The spray lance of a cleaning drone holds its nozzle 925 mm ahead of the front one of two clamps, and needs a stiff outer member round a 9.525 mm pressure pipe that it must not squeeze. The clamps have 14.4 mm bores, are 14 mm long and stand 70 mm apart; glued end fittings with 14.4 mm sockets, 12 mm deep, end the member 853 mm ahead of the front clamp's middle and 92 mm behind it. When the nozzle brushes a wall it takes 50 N sideways and must spring back straight, the jet pushes along the axis with up to 120 N, everything gets wet, and 150 are needed a year.

The side load decides. At the edge of the front clamp it bends the tube with 50 × 0.918 = 46 N m.

The clamps and sockets fix the outside at 14.29 mm. With a 1.6 mm wall the section has 182 mm³, so the stress is 251 MPa with no help from the pipe. In 6061, which yields near 275 MPa, that leaves almost nothing; 7075-T6 yields near 500 MPa and gives a factor of 2. A 1 mm wall would raise the stress to 354 MPa.

The bore is 11.09 mm, so the pipe has 0.8 mm of room all round. The nozzle can still move aside by up to 140 mm under the full load, but the tube itself springs back.

The tube is sawn to 945 mm and anodised. It has no holes, because clamps and glue hold it, so nothing weakens it where it bends most. It weighs 170 g.

The part in FreeCAD (millimetres):

```python
"""Lance tube, along z from its nozzle end; the front clamp's middle lies at z = 853."""

import FreeCAD as App
import Part
from FreeCAD import Vector

LANCE_D = 14.287
LANCE_WALL = 1.6
LANCE_TUBE = (-853, 92)

LANCE_L = LANCE_TUBE[1] - LANCE_TUBE[0]
d = LANCE_D
wall = LANCE_WALL
length = LANCE_L

outer = Part.makeCylinder(d / 2, length)
bore = Part.makeCylinder(d / 2 - wall, length)

result = outer.cut(bore)
Part.show(result)
```
